A water meter is trimmed by a screw deep in a boss. This piece closes the boss afterwards, holds the water in, and anchors a seal that shows tampering. Zero is the boss's face, outward positive.

- Boss: 26 mm across, tapped M14 × 1 to −13, with a counterbore 17.2 mm wide and 1.15 mm deep for an O-ring 14 × 1.5.
- Trim screw: its top normally lies at −14 and must be stopped at −11.5 when backed out.
- Tamper cover, pressed on by hand: socket 18.4 mm across and 3.5 mm high, then a central blind hole 4.6 mm wide up to 10.7. A 2 mm cross hole at 8.5 takes the seal wire, which also passes through a hole in the meter's head ring and is crimped into a tight loop, so that cap and cover can't be unscrewed together.
- Tightened by spanner before the cover goes on.
- 16 bar drinking water, lead-free.
- Number needed: 20,000 a year.

C260 brass is lead-free, and every diameter can be turned from 20 mm bar; the flats are milled and the wire hole drilled.

The 18.5 mm head lands on the boss's face outside the counterbore, so metal sets the O-ring's squeeze: 1.5 to 1.15 mm, 23%. Under the head a 12.6 mm neck, 1.85 mm long, gives the thread its run-out. The thread ends at −11.5, where it stops the trim screw. Water pushes out with 1.6 × π/4 × 17.2² = 370 N, little for M14.

The head is 0.1 mm larger than the cover's socket and grips it. Two flats 13 mm apart start 1.2 mm up, so the rim over the seal stays whole. A 4.4 mm stem rises to 10.6 and carries the 2 mm cross hole at 8.5, in line with the cover's.

The part in CadQuery (millimetres):

```python
"""Regulator cap.  The seal wire ties the cap and its tamper cover to the meter's head ring, so neither comes off while it is whole."""

import cadquery as cq

CAP_D = 14
CAP_L = 11.5
CAP_HEAD_D = 18.5
CAP_HEAD_H = 3.5
CAP_NECK_D = 12.6
CAP_NECK_L = 1.85
CAP_FLATS, CAP_FLATS_Z, STEM_D, STEM_H, KNOB_HOLE_Z = 13, 1.2, 4.4, 10.6, 8.5  # spanner flats, and a stem for the seal wire
WIRE_D = 2


r, head = CAP_D / 2, CAP_HEAD_D / 2
cap = (
    cq.Workplane("XZ")
    .polyline([
        (0, STEM_H), (STEM_D / 2, STEM_H), (STEM_D / 2, CAP_HEAD_H), (head - 0.5, CAP_HEAD_H), (head, CAP_HEAD_H - 0.5), (head, 0),
        (CAP_NECK_D / 2, 0), (CAP_NECK_D / 2, -CAP_NECK_L), (r, -CAP_NECK_L), (r, 1 - CAP_L), (r - 1, -CAP_L), (0, -CAP_L),
    ])
    .close()
    .revolve(360, (0, 0, 0), (0, 1, 0))
)

flats = (
    cq.Workplane("XY", origin=(0, 0, CAP_FLATS_Z))
    .pushPoints([(CAP_FLATS, 0), (-CAP_FLATS, 0)])
    .rect(CAP_FLATS, CAP_HEAD_D)
    .extrude(CAP_HEAD_H - CAP_FLATS_Z)
)
wire_hole = cq.Workplane("XZ", origin=(0, 0, KNOB_HOLE_Z)).circle(WIRE_D / 2).extrude(5, both=True)

result = cap.cut(flats).cut(wire_hole)
```
